Please design the closure at the back of a small air valve in a tool changer. It seals the valve chamber, guides the moving valve and supports its spring.

Measured from the coupling face, the chamber is 8 mm in diameter to a depth of 18. A 5 mm air port enters from the side, centred at 8, and must stay open. An M10 x 1 thread runs from 22.5 to 32.5, followed by a 12 mm recess to the plate's back at 35. A robot adapter lies flat on that back.

The valve's 3.85 mm stem ends at 21 when shut, and its travel must be stopped after 2 mm. Its spring, 5.2 mm outside, needs its foot at 12.6. Use a 5.5 x 1.5 O-ring against 0.7 MPa. The valve must come out for cleaning, with an ordinary key. 7,200 are needed each year.

One turned piece of nickel-plated brass C360 does all three jobs, so the guide and the spring seat stay on one axis.

The front ends at 11 deep, 0.5 mm behind the edge of the air port. A 5.5 mm cup holds the spring with its foot at 12.6, and a 4 mm hole goes on to 23: its floor stops the stem after 2 mm.

The O-ring groove lies between 14.5 and 16.5, behind the port and inside the smooth chamber. Its 5.6 mm root squeezes the ring by 20%. A 30° lead helps the 7.9 mm nose into the chamber.

Air pushes the plug back with only 0.7 × 50 = 35 N, which M10 x 1 carries easily. The 11.5 mm head seats at 32.5 and ends 0.5 mm below the plate's back, clear of the adapter. A broached 5 mm hexagon takes the key.

The part in build123d (millimetres):

```python
"""Port plug. The floor of its guide ends the poppet's lift."""

import math
from build123d import *

EDGE = 0.4
DRILL_POINT = 118
BORE_LEAD, LEAD_ANGLE = 0.4, 30  # lead-in for the seals
POPPET_BACK = -5.3
STEM_END = -21
POPPET_LIFT = 2
PORT_SPRING_L = 7.3
PORT_SPRING_FOOT = POPPET_BACK - PORT_SPRING_L
PLUG_D, PLUG_FRONT, PLUG_CUP_D, STEM_HOLE_D, STEM_HOLE_EDGE = 7.9, -11, 5.5, 4, 0.15
PLUG_GROOVE_D = 5.6
PLUG_GROOVE = (-14.5, -16.5)
PLUG_THREAD, PLUG_THREAD_FRONT, PLUG_NECK_D, PLUG_NECK_W = 10, -24, 8.6, 2  # M10 x 1
PLUG_HEAD_D, PLUG_SHOULDER, PLUG_END = 11.5, -32.5, -34.5
PLUG_KEY, PLUG_KEY_DEPTH, PLUG_PILOT_D, PLUG_PILOT_DEPTH = 5, 4, 5.1, 5


def point_length(d):
    """Length of a twist drill's cone."""
    return d / 2 / math.tan(math.radians(DRILL_POINT / 2))


def lead_length(step):
    """Length of a seal's lead-in that is step deep."""
    return step / math.tan(math.radians(LEAD_ANGLE))


def half_section(points):
    """A face from (radius, z) points, to revolve about Z."""
    with BuildSketch(Plane.XZ) as section:
        with BuildLine():
            Polyline(points, close=True)
        make_face()
    return section.sketch


def drilling(d, depth, thread=None, thread_depth=0):
    """What a drill, and a tap after it, take out below z = 0."""
    mouth = [(thread / 2, 0), (thread / 2, -thread_depth), (d / 2, -thread_depth)] if thread else [(d / 2, 0)]
    with BuildPart() as hole:
        revolve(half_section([(0, 0), *mouth, (d / 2, -depth), (0, -depth - point_length(d))]), Axis.Z)
    return hole.part


nose, screw, head, guide = (d / 2 for d in (PLUG_D, PLUG_THREAD, PLUG_HEAD_D, STEM_HOLE_D))
(front, back), neck, neck_front, floor = PLUG_GROOVE, PLUG_NECK_D / 2, PLUG_SHOULDER + PLUG_NECK_W, STEM_END - POPPET_LIFT
with BuildPart() as plug:
    revolve(half_section([
        (0, floor), (guide, floor), (guide, PORT_SPRING_FOOT - STEM_HOLE_EDGE), (guide + STEM_HOLE_EDGE, PORT_SPRING_FOOT),
        (PLUG_CUP_D / 2, PORT_SPRING_FOOT), (PLUG_CUP_D / 2, PLUG_FRONT), (nose - BORE_LEAD, PLUG_FRONT),
        (nose, PLUG_FRONT - lead_length(BORE_LEAD)), (nose, front), (PLUG_GROOVE_D / 2, front), (PLUG_GROOVE_D / 2, back), (nose, back),
        (nose, PLUG_THREAD_FRONT), (neck, PLUG_THREAD_FRONT), (screw, PLUG_THREAD_FRONT + neck - screw), (screw, neck_front),
        (neck, neck_front), (neck, PLUG_SHOULDER), (head, PLUG_SHOULDER), (head, PLUG_END + EDGE), (head - EDGE, PLUG_END),
        (0, PLUG_END)]), Axis.Z)
    # Hexagon socket, broached in a pilot hole
    with Locations(Location((0, 0, PLUG_END), (180, 0, 0))):
        add(drilling(PLUG_PILOT_D, PLUG_PILOT_DEPTH), mode=Mode.SUBTRACT)
    with BuildSketch(Plane.XY.offset(PLUG_END)):
        RegularPolygon(PLUG_KEY / 2, 6, major_radius=False)
    extrude(amount=PLUG_KEY_DEPTH, mode=Mode.SUBTRACT)

result = plug.part
```
